- Job: bridges the two side rails of a 1600 kg load carrier and bears its plywood deck.
- Datum: middle of the piece's length, at the deck's underside.
- The rails' inner faces stand 320 mm to each side. The rails are 60 mm high, their tops at the datum.
- Four of the eight also rest on a steering-ring plate, whose top lies 60 mm below the datum.
- The deck is held at 260 mm to each side by M6 screws in blind rivet nuts: 9 mm body, 12 mm countersunk head.
- Up to eight hose and cable lines cross at right angles, 30 mm below the datum, at ±18, ±54, ±90 and ±126 mm. Each needs a 28 mm way for its end fitting.
- Load: up to 9.2 kN, spread over the middle 300 mm.
- Outdoors, wet. 480 a year.

The piece is a short beam that must also let hoses and cables through. I saw it from 60 x 40 x 3 box tube in S355, 640 mm long, to be welded between the rails. The 60 mm height brings the top level with the rails and the underside onto the ring plate.

The 28 mm holes go through the side walls at mid-height, where bending is least. Each leaves 16 mm of wall above and below, and 8 mm to the next hole. With 9.2 kN over the middle 300 mm the moment is 1.13 kN m. At a hole the section modulus is about 8.1 cm³, so the stress is 140 MPa against a yield of 355.

The rivet-nut holes at ±260 mm pierce only the top wall and are countersunk, so the heads lie flush under the deck. All holes are drilled in one jig. Both ends are alike, so in welding only the countersunk side must face up.

Without a drain, water that gets in at the 28 mm holes would stand up to 13 mm deep on the bottom wall and rust it from inside. So the tube has an 8 mm hole through the bottom wall at ±260 mm, under each rivet nut, where the ring plate does not cover it and the moment is only a quarter of that in the middle.

CAD program (CadQuery, mm):

```python
"""Cross member. Its length runs along x; the origin lies at mid-height, 30 mm below the datum."""

import cadquery as cq

SIDES = (-1, 1)  # near, far
FRAME_W = 800
RAIL_W, RAIL_H, TUBE_WALL, TUBE_R = 80, 60, 3, 6
BEAM_W = 40
CROSS_L = FRAME_W - 2 * RAIL_W
WAY_D, WAY_Y = 28, [36 * k - 126 for k in range(8)]  # made-up hoses pass the cross members with their ends; slit bushes go in after them
DECK_SCREW_Y = 260
RIVET_NUT_D = 9
RIVET_NUT_HEAD = 12
DRAIN_D = 8  # under each rivet nut, clear of the ring plate


def rounded_bar(width, height, radius, length):
    return (
        cq.Workplane("YZ")
        .rect(width, height)
        .extrude(length / 2, both=True)
        .edges("|X")
        .fillet(radius)
    )


def box_tube(width, length):
    outer = rounded_bar(width, RAIL_H, TUBE_R, length)
    inner = rounded_bar(width - 2 * TUBE_WALL, RAIL_H - 2 * TUBE_WALL, TUBE_R - TUBE_WALL, length)
    return outer.cut(inner)


def make_cross_member():
    deck_screws = [(s * DECK_SCREW_Y, 0) for s in SIDES]
    ways = (
        cq.Workplane("XZ")
        .pushPoints([(y, 0) for y in WAY_Y])
        .circle(WAY_D / 2)
        .extrude(BEAM_W, both=True)
    )
    # from mid-height down, so through the bottom wall only
    drains = cq.Workplane("XY").pushPoints(deck_screws).circle(DRAIN_D / 2).extrude(-RAIL_H)
    return (
        box_tube(BEAM_W, CROSS_L)
        .cut(ways)
        .cut(drains)
        .copyWorkplane(cq.Workplane("XY", origin=(0, 0, RAIL_H / 2)))
        .pushPoints(deck_screws)
        .cskHole(RIVET_NUT_D, RIVET_NUT_HEAD, 90, depth=TUBE_WALL + 1)
    )


result = make_cross_member()
```
